A float gauge on a generator's oil bath screws down into this piece, which sits on the upright end of a steel tube 22 mm outside and 16 inside. Measured from the piece's underside, the tube ends at 10 and the gauge's foot, 56 across, stands at 29; its M20 × 1.5 thread reaches 14 below the foot, and a flat copper ring 26 across and 1.5 thick seals under it. Warm oil at up to 55 °C and almost no pressure must not weep, and the bath's wall stands 53 from the gauge's axis; the works needs 50 a year.

The tube is steel and stays for good, so the piece is S235, turned from bar and welded on. The weld is made after the bracket has been stress-relieved, which spares the finished thread the furnace.

Its height follows from the gauge: 29 less the 1.5 ring leaves 27.5. A recess of 22.1, 10 deep, centres the tube. Above it the M20 × 1.5 thread runs through, and the gauge engages 12.5 of it.

The lower end is a neck of 34, which leaves a ledge 6 wide round the tube for the fillet. A 45° cone widens it to 50 under the gauge's foot. The sealing face is cut in a second set-up.

The model, in CadQuery:

```python
"""Gauge socket."""

import cadquery as cq

WELD_GAP = 0.05
ELBOW_D = 22
SOCKET_Z, SOCKET_D, SOCKET_NECK, SOCKET_DEPTH, GAUGE_THREAD, GAUGE_SEAL_T = 137, 50, 34, 10, 20, 1.5
GAUGE_Z = 166
SOCKET_NECK_L, SOCKET_CONE_TOP, SOCKET_H = 8, 16, GAUGE_Z - GAUGE_SEAL_T - SOCKET_Z

result = (
    cq.Workplane("XZ")
    .polyline([
        (0, 0),
        (SOCKET_NECK / 2, 0),
        (SOCKET_NECK / 2, SOCKET_NECK_L),
        (SOCKET_D / 2, SOCKET_CONE_TOP),
        (SOCKET_D / 2, SOCKET_H),
        (0, SOCKET_H),
    ])
    .close()
    .revolve(360, (0, 0, 0), (0, 1, 0))
    .faces("<Z")
    .workplane(origin=(0, 0, 0))
    .hole(GAUGE_THREAD)
    .faces("<Z")
    .workplane(origin=(0, 0, 0))
    .hole(ELBOW_D + 2 * WELD_GAP, SOCKET_DEPTH)
)
```
